This part holds a stepper motor beside the spindle housing of a small rotary axis. Take the spindle axis as datum, x toward the motor and y up.

The housing's end face is 52 mm wide and reaches from y = -19 to y = 20, with its two upper corners bevelled by 12 mm. It has four M4 threads on a 28 mm square about the datum, and a bearing flange of 30.5 mm stands 1.5 mm out of it. The motor's face lies in the same plane: NEMA 17, 42 mm square, four M3 on a 31 mm square, pilot 22 x 2 mm, centred at x = 62.5, y = 2. It must shift 1 mm each way along x to set a belt.

The belt pulls the motor shaft toward the spindle with up to 53 N, 18.5 mm out from the motor's face. A pulley hub of 15.5 mm turns 4.5 mm from that face. Nothing may reach below y = -19. The motor sheds 8 W, partly through this part. Make it for 600 axes a year, one each.

Everything that this part joins lies in one plane, so a flat plate does it, laser-cut from 6061-T6 sheet and tumbled. Aluminium also leads the motor's heat into the housing.

The pulley hub leaves 4.5 mm, and 3 mm of sheet keeps 1.5 mm clear. The belt pulls 17 mm from the plate's middle: 53 x 17 = 900 N mm. Where the plate is screwed down, the weakest section through two screw holes and the bearing hole has 14 mm of width left: 900 / 21 = 43 MPa.

A hole of 30.9 mm drops over the bearing flange and centres the plate; four 4.5 mm holes take the screws. The motor's four 3.4 mm slots and its 22.5 mm pilot slot are each drawn out by 2 mm along x, for the 1 mm of travel each way.

The lower edge runs straight at y = -19, with nothing to spare: the screws' 0.25 mm of play, 19.8 mm from the axis, would let the far end hang 0.25 / 19.8 x 80 = 1 mm too low. A higher edge alone wouldn't cure that: the motor itself reaches down to 2 - 21 = -19, and would hang with the plate. So housing, plate and motor stand on one flat surface while their screws are tightened, and the straight edge squares the plate to the housing. An edge cut 0.1 mm low does no harm, as the plate has 0.2 mm of play round the bearing flange to rise by. The upper edge steps up 3 mm at the motor, whose axis lies 2 mm higher than the spindle's. The plate is 110 x 42 mm overall.

The model, in build123d:

```python
"""Motor plate."""

from math import atan, cos, pi, sqrt
from build123d import *

CLEARANCE = {3: 3.4, 4: 4.5}
BLOCK_W = 52
BLOCK_DEPTH = 39
BLOCK_BEVEL = 12
CENTRE_HEIGHT = 19  # spindle to mounting face
PLATE_SCREW_D, PLATE_SCREW_SQUARE = 4, 28
BEARING_FLANGE_D = 30.5
BELT_PITCH = 2.032
BELT_TEETH = 140
BIG_TEETH = 120
SMALL_TEETH = 20
MOTOR_W = 42
CAP_CORNER = 4
MOTOR_SCREW_D = 3
MOTOR_SCREW_SQUARE = 31
PILOT_D = 22
PLATE_T, PLATE_END, PLATE_STEP_X = 3, 84, 46
PLATE_PILOT_PLAY, PILOT_PLAY = 0.4, 0.5
SLOT_TRAVEL = 1  # the motor's travel each way, to tension the belt
BIG_R, SMALL_R = (teeth * BELT_PITCH / (2 * pi) for teeth in (BIG_TEETH, SMALL_TEETH))
BELT_L = BELT_TEETH * BELT_PITCH
HALF_WRAP = 1.0  # on the small pulley, in radians: it settles where the belt is taut
for _ in range(30):
    HALF_WRAP = atan(HALF_WRAP + (BELT_L / 2 - pi * BIG_R) / (BIG_R - SMALL_R))
CENTRES = (BIG_R - SMALL_R) / cos(HALF_WRAP)
MOTOR_Y = MOTOR_W / 2 - CENTRE_HEIGHT
MOTOR_X = sqrt(CENTRES**2 - MOTOR_Y**2)


def square(side):
    return [(x * side / 2, y * side / 2) for x, y in ((1, 1), (-1, 1), (-1, -1), (1, -1))]


BLOCK_BACK = BLOCK_DEPTH - CENTRE_HEIGHT
BLOCK_OUTLINE = [(-BLOCK_W / 2, -CENTRE_HEIGHT), (BLOCK_W / 2, -CENTRE_HEIGHT), (BLOCK_W / 2, BLOCK_BACK - BLOCK_BEVEL),
                 (BLOCK_W / 2 - BLOCK_BEVEL, BLOCK_BACK), (BLOCK_BEVEL - BLOCK_W / 2, BLOCK_BACK), (-BLOCK_W / 2, BLOCK_BACK - BLOCK_BEVEL)]
PLATE_BACK = MOTOR_W - CENTRE_HEIGHT
# The straight lower edge stands on one flat surface with housing and motor while the screws are tightened
PLATE_OUTLINE = [BLOCK_OUTLINE[0], (PLATE_END - CAP_CORNER, -CENTRE_HEIGHT), (PLATE_END, CAP_CORNER - CENTRE_HEIGHT), (PLATE_END, PLATE_BACK - CAP_CORNER),
                 (PLATE_END - CAP_CORNER, PLATE_BACK), (PLATE_STEP_X, PLATE_BACK), (PLATE_STEP_X - PLATE_BACK + BLOCK_BACK, BLOCK_BACK), *BLOCK_OUTLINE[4:]]
MOTOR_SLOTS = [(MOTOR_X + x, MOTOR_Y + y, CLEARANCE[MOTOR_SCREW_D]) for x, y in square(MOTOR_SCREW_SQUARE)] + [(MOTOR_X, MOTOR_Y, PILOT_D + PILOT_PLAY)]

with BuildPart() as plate:
    with BuildSketch():
        Polygon(*PLATE_OUTLINE, align=None)
        Circle((BEARING_FLANGE_D + PLATE_PILOT_PLAY) / 2, mode=Mode.SUBTRACT)  # centres on the rear bearing's flange
        with Locations(*square(PLATE_SCREW_SQUARE)):
            Circle(CLEARANCE[PLATE_SCREW_D] / 2, mode=Mode.SUBTRACT)
        for x, y, width in MOTOR_SLOTS:
            with Locations((x, y)):
                SlotCenterToCenter(2 * SLOT_TRAVEL, width, mode=Mode.SUBTRACT)
    extrude(amount=PLATE_T)

result = plate.part
```
